- Protects the leads where they leave a drone's body through a metal wall and enter a folding arm.
- The opening is 14 × 9 with 3.5 corner radii. The wall is 2.7 thick at its middle and thickens to 3.7 at the ends of the opening.
- Two 3.2 mm power leads and one 2 mm signal lead run through it. They are threaded with a 10 × 5 plug already fitted.
- The arm folds by 91.5° and drags the leads 17 mm through the opening each time.
- The arm's knuckle turns 0.3 in front of the wall's outer face, so nothing may stand out there.
- Damp and dust; 240 a year.

The leads slide at every fold, so the metal edge needs a smooth, insulating lining. PA12 is tough, and with smooth faces and round edges it doesn't cut the leads' rubber.

The bush is a plain rounded tube, 13.8 × 8.8 outside, which leaves 0.1 all round for glue. A 0.9 mm wall leaves 12 × 7 inside, and the 10 × 5 plug passes with 1 mm on each side. It is 3.7 long, to cover the opening where the wall is thickest. It has no flange, because one on the outer face would meet the turning knuckle; the glue holds it.

The bore's edges are rounded to a radius of 0.5 at both ends, because the leads would chafe on square ones as they bend and slide at every fold. This leaves 0.4 of the 0.9 wall flat at each end.

At 240 small pieces a year, powder printing makes them in batches with no mould to pay for. It leaves PA12 grainy, so the bushes are vapour-smoothed before they are glued in.

CAD program (CadQuery, mm):

```python
"""Hinge bush. Lines the opening in the wall, so that the leads don't chafe. z = 0 is the wall's outer face; the body lies toward -z"""

import cadquery as cq

WIRE_SLOT = (14, 9)
WIRE_ROUND = 3.5
BUSH_WALL = 1
LINER_L = 3.7
LINER_PLAY = 0.2
BORE_ROUND = 0.5  # at both ends, where the leads bend and slide


def wire_slot(less=0):
    """The wall's opening, drawn in by less on every side; wide enough for the 10 x 5 plug when lined."""
    return (
        cq.Sketch()
        .rect(WIRE_SLOT[0] - 2 * less, WIRE_SLOT[1] - 2 * less)
        .vertices()
        .fillet(WIRE_ROUND - less)
    )


bore = cq.Workplane("XY").placeSketch(wire_slot(BUSH_WALL)).extrude(-LINER_L)
bush = cq.Workplane("XY").placeSketch(wire_slot(LINER_PLAY / 2)).extrude(-LINER_L).cut(bore)

# a box that ends midway in the bush's wall holds the bore's edges only
mid_x = (WIRE_SLOT[0] - BUSH_WALL) / 2
mid_y = (WIRE_SLOT[1] - BUSH_WALL) / 2
bore_edges = cq.selectors.BoxSelector(
    (-mid_x, -mid_y, -LINER_L - 1), (mid_x, mid_y, 1), boundingbox=True
)
result = bush.faces("|Z").edges(bore_edges).fillet(BORE_ROUND)
```
